A 50 W LED in a stage light must be kept cool. Positions are from the centre of the face that the LED sits on.

- The LED's copper board is 52 x 40 mm, held by M3 screws at (12.5, 12.5) and (-12.5, -12.5).
- The head's frame is screwed to the same face with M3 at (±31.25, ±34).
- From behind, a 60 mm fan blows straight at the part. Its long M3 screws, at (±25, ±25), and two more at (±37.5, 0), which hold a balance weight, must reach threads near the LED's face. The fan, whose mouth is 57 mm across, lies against the part's rear. So does the weight, a plate of 116 x 78 mm with a 62 mm square opening round the fan.
- Room: 105 x 90 mm, and 28 mm deep in front of the fan.
- Take all 50 W as heat. The face should stay within 40 K of the cooling air.
- 2,000 a year.

Many thin fins of one section call for an extrusion: 6063 aluminium, sawn to 76 mm, then drilled and tapped. A 6 mm base spreads the heat and gives the M3 threads their length. Eighteen fins, ten in the middle 1.2 mm thick and four on each side 1.6 mm thick, bring the depth to 25 mm and the width to 83 mm.

The screws from behind decide the pitch of the side fins. At 6.25 mm, the positions 25, 31.25 and 37.5 are all whole multiples, so each falls in the middle of a gap. These gaps are 4.65 mm wide, and the long M3 screws pass between the fins without cutting any.

The fan's air enters only the middle gaps; the fan's frame and the weight close the two outer ones on each side. With 1.6 mm fins at 6.25 mm right across, nine gaps would lie in the stream. The nine would have 18 x 19 x 76 = 26,000 mm² of fin surface, and their floors would add 3,200. With an assumed 35 W/m²K in the fan's stream, the rise would be 50 / (35 x 0.0292) = 49 K, which misses the 40 K limit by 9 K.

So between x = -21.9 and 21.9, where that pitch would put six fins, there are ten, at x = ±2, ±6, ±10.3, ±14.7 and ±18.2. The narrowest gaps there are 2.3 mm, which can still be extruded. The LED's screws at ±12.5 have a gap of 3.2 mm. Thirteen gaps now lie in the stream, with 26 x 19 x 76 = 37,500 mm² of fin surface and 3,000 of floor. The stream meets 40,500 mm², and the rise is 50 / (35 x 0.0405) = 35 K, within the 40 K limit. That figure is still to be tested with the fan running.

CAD program (CadQuery, mm):

```python
"""Heat sink."""

import cadquery as cq


def corners(dx, dy):
    return [(i * dx / 2, j * dy / 2) for i in (-1, 1) for j in (-1, 1)]


def mirrored(*points):
    return [(side * x, y) for x, y in points for side in (-1, 1)]


def both(places):
    """The places, and the same half a turn further round."""
    return [(turn * x, turn * y) for turn in (1, -1) for x, y in places]


FAN_HOLES = 50
SINK_LENGTH, SINK_DEPTH, SINK_BASE, FIN, FIN_PITCH = 76, 25, 6, 1.6, 6.25
SIDE_FINS = mirrored(*[(k * FIN_PITCH, 0) for k in (3.5, 4.5, 5.5, 6.5)])  # the long screws pass between these
MIDDLE_FIN, MIDDLE_FINS = 1.2, mirrored((2, 0), (6, 0), (10.3, 0), (14.7, 0), (18.2, 0))  # closer together, in the fan's stream
SINK_HOLES, WEIGHT_HOLES = corners(10 * FIN_PITCH, 68), mirrored((6 * FIN_PITCH, 0))
CELL_HOLES = both([(2 * FIN_PITCH, 2 * FIN_PITCH)])

SINK_THREADS = SINK_HOLES + CELL_HOLES + WEIGHT_HOLES + corners(FAN_HOLES, FAN_HOLES)

sink = (
    cq.Workplane("XY")
    .rect(13 * FIN_PITCH + FIN, SINK_LENGTH)
    .extrude(-SINK_BASE)
    .pushPoints(SIDE_FINS)
    .rect(FIN, SINK_LENGTH)
    .extrude(-SINK_DEPTH)
    .pushPoints(MIDDLE_FINS)
    .rect(MIDDLE_FIN, SINK_LENGTH)
    .extrude(-SINK_DEPTH)
    .pushPoints(SINK_THREADS)
    .hole(3, SINK_BASE)
)

result = sink
```
